- Gives a spray tank's plain filler neck a thread and a sealing face for its cap.
- The neck is blown HDPE with a 2.5 mm wall. Datum: its upper end, where it is 92.4 mm across outside. Below that it widens by 0.6° a side, for 38 mm.
- The cap has an inside thread, 100 mm across with 3 mm pitch, and reaches 18 mm below the datum.
- The cap's O-ring presses down on a flat between radii 44.2 and 46.9 mm. The cap needs a hard stop there.
- The opening must stay at least 75 mm wide for fast filling.
- The joint to the neck must be leak-tight for life, against pesticides and fertiliser.
- 20,000 a year.

A blown neck is too uneven for a good thread or O-ring face, so both go on a separate moulded ring. HDPE is chosen because it welds to the HDPE neck. Glue hardly holds on this plastic.

The bore follows the neck's 0.6° taper. The collar is spun down the neck, the rubbing faces melt, and it is stopped at a set angle. A lip 2.5 mm thick then lies on the neck's end and is welded there too, which gives a second barrier against leaks. The lip leaves an 82 mm opening.

The collar is drawn as welded. Its moulded form has extra stock on the thread, and for the weld too: the bore is 0.2 mm smaller a side and the lip's underside is 0.5 mm lower. Without the weld's stock, the bore overlaps the neck by only 0.03 mm a side, less than a blown neck is uneven, and the lip only touches the neck's end. Such a joint has next to nothing to melt and can't be relied on to be leak-tight. With it, the overlap is 0.23 mm a side. The foot still slips over the neck's end, with 0.05 mm a side to spare, and the collar starts to rub about 21 mm above its final place.

The lip's flat top runs from radius 41.1 to 47.7 mm. It carries the O-ring and is also the cap's stop.

The thread runs 23 mm down from the datum, 5 mm further than the cap reaches. The wall there is 3.6 to 3.8 mm before threading. The ring is moulded with spare stock and the thread is cut on the lathe, so it comes out round and without a parting line. A plain band 4.5 mm high finishes the foot.

The part in build123d (millimetres):

```python
"""Filler collar, drawn as welded. z points up, and the datum, the neck's upper end, is at z = 38."""

from collections import namedtuple
from math import radians, tan
from build123d import *

ADD = Mode.ADD
PRESS = 0.03  # overlap of the bore with the neck, a side
FILLER_D = 100
FILLER_H = 38
COLLAR_WALL = 3.8
COLLAR_FOOT = 4.5
COLLAR_LIP = 2.5
NECK_TAPER = 0.6
WELD_STOCK = (0.2, 0.5)  # what the moulded form has to melt: in the bore, a side, and under the lip


def lean(angle):
    return tan(radians(angle))


def outline(points, r=0):
    """A polygon; a third number rounds that corner, and r the others."""
    with BuildSketch() as sketch:
        Polygon(*[tuple(p[:2]) for p in points], align=None)
        for p in points:
            if radius := p[2] if len(p) > 2 else r:
                fillet(sketch.vertices().sort_by_distance((p[0], p[1], 0))[0], radius)
    return sketch.sketch


def turned(profile, place=Location(), mode=ADD):
    """Revolves a profile of (radius, z)."""
    with BuildPart() as feature:
        revolve(Plane.XZ * outline(profile), Axis.Z)
    add(place * feature.part, mode=mode)


Screwed = namedtuple("Screwed", "male d pitch mouth floor")


def thread_ends(t, moulded, seat=None):
    """(radius, z) along a thread from its mouth: at the major diameter, or with stock and draft as it leaves the mould. Up to a seat it stays as moulded."""
    def raw(z):
        draft = abs(t.mouth - z) * lean(0.6)
        return t.d / 2 + (0.3 + draft if t.male else -0.54 * t.pitch - draft), z
    if moulded:
        return [raw(t.mouth), raw(seat or t.floor)]
    return [(t.d / 2, t.mouth), (t.d / 2, t.floor)] + ([raw(t.floor), raw(seat)] if seat else [])


CAP_SEAT = FILLER_H + COLLAR_LIP
FILLER_THREAD = Screwed(True, FILLER_D, 3, FILLER_H, 15)


def collar_foot(t):
    return t.floor + COLLAR_FOOT * (1 if t.floor > t.mouth else -1)


moulded = False  # True gives the ring as it leaves the mould, with stock for the thread and the weld
t = FILLER_THREAD
bore_stock, lip_stock = WELD_STOCK if moulded else (0, 0)
neck_end = FILLER_H - lip_stock
lip = [(41, neck_end), (41.1, CAP_SEAT), (47.7, CAP_SEAT), (47.8, FILLER_H)]
moulded = moulded

r, foot = t.d / 2 - COLLAR_WALL - PRESS - bore_stock, collar_foot(t)
wide = r + abs(neck_end - foot) * lean(NECK_TAPER)
with BuildPart() as collar:
    turned([*thread_ends(t, moulded), (t.d / 2 + 0.9, t.floor), (t.d / 2 + 1, foot), (wide + 0.6, foot), (wide, (3 * foot + t.floor) / 4), (r, neck_end), *lip])

result = collar.part
```
